Five wound inductors, each 84 across and 47 long, lie in a row along x at 52 pitch. This part holds them in potting, sheds their 100 W, and bears the hanging inverter.

Millimetres from the centre of its mounting face, y up. The inductors' axis is 12 behind the face; potting reaches 27 in front of it.

- Housing: window 274×99.5; M4 threads at (±32/±95,±59), (±147,±45).
- Silicone gasket: loop 281×106, corners 8, section 2.5 wide and 3 high; faces meet metal to metal.
- Hanger: four M4 screws at (±75,±20), through a sheet whose near face is 86.8 behind. It pulls with 865 N along y, 89 behind.
- Fan air flows up along y, in a duct 334 wide, y -66 to 64, 86.8 deep.

IP65, outdoors for 15 years; 60,000 a year.

Holding, cooling and hanging meet in one part, so I die-cast it in A380, with trough, fins, flange and posts in one shot.

The trough is half an octagon, its flats 3 mm clear of the windings for potting. It is 264 long for a row of 4 × 52 + 47 = 255, with walls of 3.5. Its collar passes the housing's window and ends 2 mm above the potting.

Twenty-one fins, 21.5 high, run along the air's way.

Four posts reach the hanger. Each takes 865 / 4 = 216 N at 28 mm from its root: 6.1 N m. The root is 8.9 across and cored to 4.5, which keeps the metal even, so the stress is about 94 MPa. A380 yields near 160. The posts stand in line with fins, which brace them further.

The flange is 5 thick. Its groove, 2.3 deep, squeezes the gasket by 23 %, and all twelve screws lie outside the loop.

The model, in CadQuery:

```python
"""Inductor box.

x and y are as in the brief, and z points to the front; the mounting face lies at z = -86 (BACK).
BOX_SCREWS and POSTS are listed 144 (BOX_Y) higher in y, which is taken off where they are used.
"""

import math
import cadquery as cq

DRAFT = 1
SLOPE = math.tan(math.radians(DRAFT))
BOSS = 8
ROOT_BLEND = 1
SMALL_BLEND = 0.6
M4_CLEAR = 4.5
PITCH = {3: 0.5, 4: 0.7, 5: 0.8}
POST_TAP = (4, 10)
BACK = -86
SHROUD_BACK = -174
SHROUD_THICK = 1.2
SHROUD_FLOOR = SHROUD_BACK + SHROUD_THICK
FLAT_GROOVE = 4
FLAT_GROOVE_DEEP = 2.3
BOX_Y = 144
BOX_AXIS = -98
BOX_MOUTH = -57
BOX_LONG = 264
BOX_RADIUS = 45
BOX_BLEND = 20
BOX_WALL = 3.5
BOX_FLANGE = (304, 127)
BOX_FLANGE_THICK = 5
BOX_SEAL = (281, 106, 8)
BOX_BEAM = 59
BOX_SCREWS = [(s * x, BOX_Y + t * y) for x, y in ((32, BOX_BEAM), (95, BOX_BEAM), (147, 45))
              for s in (-1, 1) for t in (-1, 1)]
BOX_FIN_PITCH, BOX_FIN_COUNT, BOX_FIN_LONG, BOX_FIN_TIP = 12.5, 21, 60, -168
POSTS = [(s * 6 * BOX_FIN_PITCH, BOX_Y + t * 20) for s in (-1, 1) for t in (-1, 1)]
POST_CORE, POST_CORE_TIP = 3.4, -157


def level(z):
    return cq.Workplane("XY", origin=(0, 0, z))


def foot(z):
    """Selects the edges in a level of the flange, inside its rim."""
    x, y = BOX_FLANGE[0] / 2 - 6, BOX_FLANGE[1] / 2 - 6
    return cq.selectors.BoxSelector((-x, -y, z - 0.1), (x, y, z + 0.1))


def lofted(rows):
    """A body through rounded rectangles: z, width, height, corner radius."""
    sketches = [
        cq.Sketch().rect(wide, high).vertices().fillet(corner).moved(cq.Location((0, 0, z)))
        for z, wide, high, corner in rows
    ]
    return cq.Workplane("XY").placeSketch(*sketches).loft(ruled=True)


def bosses(places, root, tip, across, draft):
    """Drafted round bosses or core pins, with their diameter at the tip."""
    return level(tip).pushPoints(places).circle(across / 2).extrude(root - tip, taper=-draft)


def rib(long, root, tip, thick, draft):
    """A drafted rib along y, with its thickness at the tip."""
    wide = thick + 2 * abs(root - tip) * math.tan(math.radians(draft))
    return (
        level(tip)
        .slot2D(long + thick, thick, 90)
        .workplane(offset=root - tip)
        .slot2D(long + wide, wide, 90)
        .loft(ruled=True)
    )


def tap_drill(size, deep):
    """The drill for a blind thread, and how deep its full diameter goes."""
    return round(size - PITCH[size], 1), deep + 1.6 * PITCH[size]


def tapped(size, deep):
    """A blind tapped hole down from z = 0: the thread, the run-out and the drill's point."""
    drill, drilled = tap_drill(size, deep)
    core = drill / 2
    return (
        cq.Workplane("XZ")
        .polyline([(0, 0), (0, -drilled - 0.6 * core), (core, -drilled), (core, -deep), (size / 2, -deep), (size / 2, 0)])
        .close()
        .revolve(360, (0, 0, 0), (0, 1, 0))
    )


BOX_POSTS = [(x, y - BOX_Y) for x, y in POSTS]


def trough(grow, top, lean):
    """The room for the inductors, or grown by its wall: half an octagon along x with drafted sides and ends."""
    radius, half, out = BOX_RADIUS + grow, BOX_LONG / 2 + grow, (top - BOX_AXIS) * lean
    flat = radius * math.tan(math.pi / 8)
    side = [(radius + out, top), (radius - flat * lean, BOX_AXIS - flat), (flat, BOX_AXIS - radius)]
    profile = (
        cq.Sketch()
        .polygon([*side, *[(-y, z) for y, z in side[::-1]], side[0]])
        .vertices("not >Y")
        .fillet(BOX_BLEND + grow)
    )
    low = half - radius * lean
    ends = (
        cq.Workplane("XZ", origin=(0, BOX_LONG, 0))
        .polyline([(-low, BOX_AXIS - radius - 1), (low, BOX_AXIS - radius - 1), (half + out, top), (-half - out, top)])
        .close()
        .extrude(2 * BOX_LONG)
    )
    return cq.Workplane("YZ", origin=(-BOX_LONG, 0, 0)).placeSketch(profile).extrude(2 * BOX_LONG).intersect(ends)


def box_outside():
    """What lies behind the housing: flange, trough, fins and the hanger's posts."""
    under = BACK - BOX_FLANGE_THICK
    flange = lofted([(BACK, *BOX_FLANGE, 8), (under, BOX_FLANGE[0] - 0.2, BOX_FLANGE[1] - 0.2, 7.9)])
    body = (
        trough(BOX_WALL, under, SLOPE)
        .edges()
        .filter(lambda edge: abs(edge.Center().x) > BOX_LONG / 2 and edge.Center().z < under - 1)
        .fillet(4)
        .union(flange)
        .edges(foot(under))
        .fillet(1.5)
    )
    fin = rib(BOX_FIN_LONG, BOX_AXIS - 30, BOX_FIN_TIP, 2, 1.5).val()
    fins = (
        cq.Workplane("XY")
        .rarray(BOX_FIN_PITCH, 1, BOX_FIN_COUNT, 1)
        .eachpoint(lambda at: fin.moved(at))
    )
    posts = bosses(BOX_POSTS, BOX_AXIS - 30, SHROUD_FLOOR, BOSS, DRAFT)
    # the feet of the fins and posts, without the trough's own edges along x
    return (
        body.union(posts)
        .union(fins)
        .edges("not |X")
        .filter(lambda edge: abs(edge.Center().x) < BOX_LONG / 2 - 2
                and BOX_AXIS - BOX_RADIUS - BOX_WALL - 0.01 <= edge.Center().z <= BOX_AXIS)
        .fillet(ROOT_BLEND)
    )


def box_collar():
    long, wide = BOX_LONG + 2 * BOX_WALL + 1, 2 * (BOX_RADIUS + BOX_WALL) + 1
    return lofted([(BACK, long, wide, 5), (BOX_MOUTH, long - 1.2, wide - 1.2, 4.4)])


def box_room():
    cores = bosses(BOX_POSTS, BOX_AXIS - 30, POST_CORE_TIP, POST_CORE, 3).faces("<Z").edges().fillet(SMALL_BLEND)
    return (
        trough(0, BOX_MOUTH, SLOPE)
        .edges()
        .filter(lambda edge: abs(edge.Center().x) > BOX_LONG / 3 and edge.Center().z < BOX_MOUTH - 1)
        .fillet(1.5)
        .union(cores)  # the posts' roots are cored out
    )


def box_groove():
    wide, high, corner = BOX_SEAL

    def rows(s):
        return [(z, wide + s * w, high + s * w, corner + s * w / 2)
                for z, w in ((BACK, FLAT_GROOVE + 0.2), (BACK - FLAT_GROOVE_DEEP, FLAT_GROOVE - 0.2))]

    return lofted(rows(1)).cut(lofted(rows(-1))).faces("<Z").edges().fillet(SMALL_BLEND)


screws = (
    level(BACK)
    .pushPoints([(x, y - BOX_Y) for x, y in BOX_SCREWS])
    .circle(M4_CLEAR / 2)
    .extrude(-BOX_FLANGE_THICK)
)
tap = tapped(*POST_TAP).rotate((0, 0, 0), (1, 0, 0), 180).translate((0, 0, SHROUD_FLOOR)).val()
taps = cq.Workplane("XY").pushPoints(BOX_POSTS).eachpoint(lambda at: tap.moved(at))

box = (
    box_outside()
    .union(box_collar())
    .edges(foot(BACK))
    .fillet(SMALL_BLEND)
    .cut(box_room())
    .cut(box_groove())
    .cut(screws)
    .cut(taps)
)

result = box
```
